This piece joins the two bodies of a walking toy (waist axis at x = 0, x backward, floor at z = 0). It swings 10° each way with a 1.5 mm steel pin at x = 0, in a gap of the front body from z = 15.45 to 17.55. It carries the rear body on a sleeve whose axis lies along x at z = 30. The sleeve's bore is 2.5 mm at x = 16.25 and tapers to 2.4 mm at x = 10.35.

A crank pin circles between them, down to z = 20.9 and back to x = 14.7, and the rolling rear parts sweep down to z = 18.6. Two 0.4 mm spring legs hang down to z = 17.5 at x = 12.2, 2.2 mm apart, and close on this piece with about 0.4 N. In a jam one leg is dragged forward by a millimetre or so and must find its way back. The axle sees up to 2 N sideways, four times a second in use. 300,000 a year.

The crank is in the way of a straight link, so the yoke runs under it, rises behind it, and reaches forward again with its axle. Nylon suits it: it stands repeated bending, and the waist pin can be pressed in without cracking the eye.

The eye is 3.4 mm across and 2 mm high, with a 1.46 mm bore for the press fit and a lead-in below. The upright starts at x = 16.3 and is 1.5 × 4.6 mm. The arm under the crank, 3.4 × 1.8 mm, is loaded in torsion: 2 N on the axle, 13.6 mm above it, twists it at about 10 MPa. The axle tapers from 2.4 mm, in step with the sleeve.

The spring legs close on a stop 2.27 mm wide, which holds them slightly apart. Ahead of their place it widens in two 18° ramps, 1.6 mm long, so a leg that was dragged forward slides back by its own force. The stop ends at z = 18.3, just under the rolling parts.

The mould parts on the middle plane; one pin slide forms the eye.

The model, in build123d:

```python
"""Yoke. It swings with the waist pin, reaches round behind the crank pin, and carries the rear body on its axle."""

import math
from build123d import *

DRAFT = 1
WAIST_PIN_D = 1.5
RUN = 0.1
PRESS = 0.04
EYE_D, YOKE_Z, ARM_T, UPRIGHT_X, UPRIGHT_W, KNEE_X, KNEE_Z = 3.4, (15.5, 17.5), 1.8, (16.3, 17.8), 4.6, 14, 18.3
ROLL_Z = 30
AXLE_D = 2.4
SLEEVE_X = (10.35, 14.6)
ARM = 12.2
STOP_W = 2.27
RAMP_L = 1.6
RAMP_ANGLE = 18
RAMP_NOSE = 0.3


def tan(a):
    return math.tan(math.radians(a))


def on_shaft(x, z):
    return Pos(x, 0, z) * Rot(0, 90, 0)


def turned(*points):
    """The outline (r, z) turned about z."""
    with BuildPart() as part:
        with BuildSketch(Plane.XZ):
            Polygon(*points, align=None)
        revolve(axis=Axis.Z)
    return part.part


def axle_r(x):
    """The axle tapers like the drafted bore of the rear body's sleeve, which turns on it."""
    return AXLE_D / 2 - (UPRIGHT_X[0] - x) * tan(0.6 * DRAFT)


(low, high), (front, back) = YOKE_Z, UPRIGHT_X
with BuildPart() as yoke:
    with BuildSketch(Plane.XY.offset(low)):
        Circle(EYE_D / 2)
    extrude(amount=high - low)
    with BuildSketch(Plane.XZ):
        Polygon((0, low), (KNEE_X, low), (back, KNEE_Z - 1), (back, KNEE_Z + 1), (front, KNEE_Z + 1), (front, KNEE_Z), (KNEE_X, KNEE_Z),
                (KNEE_X - 0.6, low + ARM_T), (0, low + ARM_T), align=None)
    extrude(amount=EYE_D / 2, both=True)
    with BuildSketch(Plane.YZ.offset(front)):
        with Locations((0, KNEE_Z)):
            Rectangle(UPRIGHT_W, ROLL_Z + AXLE_D / 2 + 0.3 - KNEE_Z, align=(Align.CENTER, Align.MIN))
        chamfer(vertices().group_by(Axis.Y)[-1], 0.9)
    extrude(amount=back - front)
    with BuildSketch(Plane.XY.offset(low + ARM_T)):  # the stop of the swing spring
        crest_x, crest_y = ARM - RAMP_L, STOP_W / 2 + RAMP_L * tan(RAMP_ANGLE)
        flank = ((KNEE_X, STOP_W / 2), (ARM, STOP_W / 2), (crest_x, crest_y), (crest_x - RAMP_NOSE, crest_y - RAMP_NOSE))
        Polygon(*flank, *((x, -y) for x, y in flank[::-1]), align=None)
    extrude(amount=KNEE_Z - low - ARM_T)
    with Locations(on_shaft(0, ROLL_Z)):
        tip = SLEEVE_X[0] + 2 * RUN
        add(turned((0, tip), (axle_r(tip) - 0.3, tip), (axle_r(tip + 0.3), tip + 0.3), (axle_r(front), front), (0, front)))
    add(turned((0, low), (WAIST_PIN_D / 2 + 0.2, low), ((WAIST_PIN_D - PRESS) / 2, low + 0.22), ((WAIST_PIN_D - PRESS) / 2, high), (0, high)), mode=Mode.SUBTRACT)

result = yoke.part
```
